- Carries a belt conveyor on a cross member of the machine frame, and sets it 10 mm above that member.
- Datum: the belt's centre line, and the line of the frame screws across it.
- Frame: two M5 threads at ±195 mm on the datum line. The supporting surface ends at most 30 mm from that line on the side where the conveyor is fastened.
- Conveyor: two side profiles, each 25 mm wide with its outer face at ±175 mm. M6 threads in their undersides at ±162.5 mm can be placed anywhere along the belt.
- The conveyor arrives with this part already on it, and is then fixed from above.
- Load: 700 N down. Dry surroundings.
- 120 a year.

The order of fixing decides the shape. The M6 screws go up into the conveyor first, so their heads hang below and must miss the frame. I set their holes 47 mm from the datum line: a 10 mm head then starts at 42 mm, 12 mm clear of the supporting surface. The M5 screws come down last, at ±195 mm, where a driver passes outside the conveyor's sides.

The rest is a flat plate, 420 × 77 mm. Its 10 mm thickness is the height asked for, so no packing is needed. It leaves 15 mm from each hole line to the nearest long edge, and 15 mm beyond the frame screws at the ends.

Aluminium 6061 is light, and 700 N is little for it. The outline is laser cut, the 5.5 and 6.6 mm holes are drilled, and the plate is anodised black.

The part in OpenSCAD (millimetres):

```openscad
// Saddle.

$fn = 96;

LANE_W = 300;
SIDE_T = 25;
SADDLE_T = 10;
SADDLE_Y = 195;
SADDLE_SCREW_X = 47;
CLEAR_5 = 5.5;  // M5 clearance
CLEAR_6 = 6.6;  // M6 clearance
SIDE_MID = (LANE_W + SIDE_T) / 2;
MARGIN = 15;  // from the hole centres to the edges
CORNER_R = 3;
eps = 0.01;

// x, y, diameter
SADDLE_HOLES = [
    for (h = [[0, SADDLE_Y, CLEAR_5], [SADDLE_SCREW_X, SIDE_MID, CLEAR_6]], s = [-1, 1])
        [h[0], s * h[1], h[2]]
];

module plate() {
    linear_extrude(SADDLE_T)
        offset(r = CORNER_R) offset(delta = -CORNER_R)
            translate([-MARGIN, -SADDLE_Y - MARGIN])
                square([SADDLE_SCREW_X + 2 * MARGIN, 2 * (SADDLE_Y + MARGIN)]);
}

module saddle() {
    difference() {
        plate();
        for (h = SADDLE_HOLES)
            translate([h[0], h[1], -eps])
                cylinder(d = h[2], h = SADDLE_T + 2 * eps);
    }
}

saddle();
```
